We need 20,000 hinged lids a year to keep rain off a show drone's battery, pass satellite signals and take knocks. In mm, heights from the feet, x forward from the axis, the lid closes on a deck at 81, on a waist 76 across, outside a rain lip of radius 36.2, and swings 100° on a 2 pin at x −43, height 83.6, outside knuckles that end 7.4 off centre; the waist's rear face at x −38.6 can stop it, and 0.7 wire spring legs lie at y ±3.8, topped at 86.2 on the left and 81.7 on the right. It clears a battery 47 × 45, centred at x −2.1, with a bay 33 wide out to y 26 on its left, topped at 119.8; holds a 59.6 disc board by three screws at radius 23, top at 126.2, with a 25 square antenna up to 134.2; takes a 29 × 6 vent mesh at each side at 89; and is held with 3 N by a latch nose 3.8 wide, underside 75.4, tip x 35.1, below an 8 × 3 deck slot centred at x 35.05.

Signals rule out metal and knocks ask for a tough plastic, so the dome is moulded in milky PC, 1.3 mm thick. Its crown is at 136 mm, which leaves 0.5 mm over the antenna.

Two lugs start 0.5 mm outside the knuckles. Their 2.2 mm holes turn freely on the pin, and their tails meet the waist at 100°. Slots 2 mm wide take the spring's legs.

In front, a tongue 7 × 1.5 mm passes the deck slot with 0.5 mm at each end. The nose enters its 4.4 mm wide window. The sill lies 0.15 mm under the nose, so the shut lid has little play, and the chamfered tip pushes the nose aside on closing.

The wall is hollowed to 1.0 mm at the rim in two places, 36° to each side of the front, where it swings past the battery's corners. Three bosses hold the board. Slides form the vents, pin holes and window.

The model, in CadQuery:

```python
"""Dome."""

import math
import cadquery as cq

WALL = 1.2
DOME_WALL = 1.3
BAND_R = 38
SEAM = 68
DECK = 81
PILOT = 1.35
BOSS = 3.8
KERB_TOP = DECK + 2.5
HEIGHT = 136
SLOT_W, SLOT_H, SLOT_Z, DOME_RIB_X = 25.5, 2.2, 89, 15.5
RELIEF_ANGLE, RELIEF_R, RELIEF_WALL = 36, 29, 1  # two hollows in the dome's wall, where it swings past the battery's front corners
COIL_D = 4.5
COIL_WIRE = 0.7
COIL_TURNS = 10.5
COIL_PITCH = 0.72
LEG_Y = COIL_TURNS * COIL_PITCH / 2
LEG_SLOT = 2
HINGE_X, HINGE_Z, PIN_D, PIN_L = -43, DECK + (COIL_D + COIL_WIRE) / 2, 2, 24
LUG_Y = (7.9, 12)
HINGE_PAD = -38.6
LID_OPEN = 100
TONGUE_X, CATCH_Z = (34.1, 35.6), 75.4
GNSS_Z = 125
GNSS_T = 1.2
GNSS_SCREW_R = 23
TRAY_Z = 121.2


def lean(height, angle):
    """How far a drafted wall moves over that height."""
    return abs(height) * math.tan(math.radians(angle))


def polar(radius, angle):
    return radius * math.cos(math.radians(angle)), radius * math.sin(math.radians(angle))


def outline(*corners):
    """A face through corners (u, v), or (u, v, radius) where they are rounded."""
    points = [cq.Vector(c[0], c[1], 0) for c in corners]
    face = cq.Face.makeFromWires(cq.Wire.makePolygon(points, close=True))
    for u, v, radius in (c for c in corners if len(c) > 2):
        corner = min(face.Vertices(), key=lambda p: (p.Center() - cq.Vector(u, v, 0)).Length)
        face = face.fillet2D(radius, [corner])
    return cq.Workplane("XZ").add(face.moved(cq.Location(cq.Plane.named("XZ"))))


def post(d, root, tip, draft):
    """A round boss or hole of diameter d at height root, which narrows toward height tip."""
    height = abs(tip - root)
    cone = cq.Solid.makeCone(d / 2, d / 2 - lean(height, draft), height, cq.Vector(0, 0, root), cq.Vector(0, 0, tip - root))
    return cq.Workplane(obj=cone)


def block(width, length, root, tip, draft):
    """A rib, pad or pocket of that size at height root, which narrows toward height tip."""
    shrink = 2 * lean(tip - root, draft)
    return (
        cq.Workplane("XY", origin=(0, 0, root))
        .rect(width, length)
        .workplane(offset=tip - root)
        .rect(width - shrink, length - shrink)
        .loft(ruled=True)
    )


def dome_section(inset=0.0):
    """The section of the dome: from the rim through waist and shoulder (r, z) to a flat crown."""
    waist, shoulder, crown = (36.2, 109), (30.8, 128.2), 16
    return (
        cq.Workplane("XZ")
        .moveTo(BAND_R - 0.2 - inset, DECK)
        .spline(
            [(waist[0] - inset, waist[1]), (shoulder[0] - 0.8 * inset, shoulder[1] - 0.6 * inset), (crown, HEIGHT - inset)],
            tangents=[(-0.02, 1), (-1, 0.04)],
            includeCurrent=True,
        )
        .lineTo(0, HEIGHT - inset)
        .lineTo(0, DECK)
        .close()
    )


def turn(section):
    """That section, revolved about the dome's axis."""
    return section.revolve(360, (0, 0, 0), (0, 1, 0))


def dome_bosses():
    return [polar(GNSS_SCREW_R, angle) for angle in (0, 120, 240)]


inner, outer = TONGUE_X

# the tongue's root runs out in the wall
root_lean = 2 * lean(GNSS_Z - DECK, 0.6)
inside = block(4 + root_lean, 7 + root_lean, GNSS_Z, DECK, 0.6).translate((inner + 2, 0, 0))
for x, y in dome_bosses():
    inside = inside.union(post(BOSS + 0.3, HEIGHT, GNSS_Z + GNSS_T, 0.6).translate((x, y, 0)))
for x in (DOME_RIB_X, -DOME_RIB_X):  # ribs beside the slots, which show through the wall
    for y in (34.5, -34.5):
        inside = inside.union(block(1.8, 8, TRAY_Z, KERB_TOP + 1, 0.55).translate((x, y, 0)))
inside = inside.intersect(turn(dome_section(WALL / 2)))

# the relief follows the wall and runs out upward
relief = turn(
    cq.Workplane("XZ")
    .polyline([(0, DECK), (RELIEF_R, DECK), (RELIEF_R - 0.3, DECK + 11), (RELIEF_R - 1.3, DECK + 20), (0, DECK + 20)])
    .close()
)

# the hinge's two lugs
reach, drop = HINGE_PAD - HINGE_X, -4.4  # the lug's tail meets the waistband when the lid is open
closed_tail = cq.Location((reach + lean(HINGE_Z + drop - SEAM, 0.6), drop, 0))
tail_x, tail_z, _ = (cq.Location((HINGE_X, HINGE_Z, 0), (0, 0, 1), -LID_OPEN) * closed_tail).toTuple()[0]
lug = (
    outline(
        (-35, DECK),
        (HINGE_X + 3.4, DECK, 1),
        (HINGE_X + 2, tail_z + 0.3, 2),
        (tail_x, tail_z),
        (tail_x + 0.2, HINGE_Z + 1.5, 3),
        (HINGE_X - 1.4, HINGE_Z + 5, 3),
        (-35, HINGE_Z + 6.6),
    )
    .extrude(LUG_Y[1] + 1)
    .intersect(
        block(20, LUG_Y[1] - LUG_Y[0], tail_z - 0.1, tail_z + 19.9, 0.6).translate((HINGE_X, -sum(LUG_Y) / 2, 0))
    )
)

dome = turn(dome_section()).union(lug).union(lug.mirror("XZ")).cut(turn(dome_section(DOME_WALL)))
for side in (1, -1):
    x, y = polar(BAND_R - 0.2 - RELIEF_WALL - RELIEF_R, side * RELIEF_ANGLE)
    dome = dome.cut(relief.translate((x, y, 0)))
dome = dome.union(inside)

low = CATCH_Z - 2.3
tongue = (
    cq.Workplane("XZ", origin=(0, 3.5, 0))
    .polyline([
        (inner, DECK),
        (inner + 0.07, low + 0.5),
        (inner + 0.3, low),
        (outer - 0.5, low),
        (outer - 0.07, low + 1),
        (outer, DECK),
    ])
    .close()
    .extrude(7)
)
catch = cq.Workplane("XY").box(4, 4.4, 2.95, centered=(False, True, False)).translate((inner - 1, 0, CATCH_Z - 0.15))
dome = dome.union(tongue).cut(catch)

for x, y in dome_bosses():
    dome = dome.cut(post(PILOT + 0.1, GNSS_Z + GNSS_T, GNSS_Z + GNSS_T + 6.6, 0.5).translate((x, y, 0)))

vent = cq.Workplane("XZ", origin=(0, BAND_R + 1, SLOT_Z)).slot2D(SLOT_W, SLOT_H).extrude(2 * (BAND_R + 1))
dome = dome.cut(vent)

for y, height in ((LEG_Y, COIL_D + COIL_WIRE), (-LEG_Y, 2 * COIL_WIRE)):  # a slot for each of the spring's legs
    dome = dome.cut(block(6, LEG_SLOT, DECK, DECK + height, 2).translate((-BAND_R, y, 0)))

pin_hole = cq.Workplane("XZ", origin=(HINGE_X, PIN_L / 2 + 1, HINGE_Z)).circle((PIN_D + 0.2) / 2).extrude(PIN_L + 2)
dome = dome.cut(pin_hole)

result = dome
```
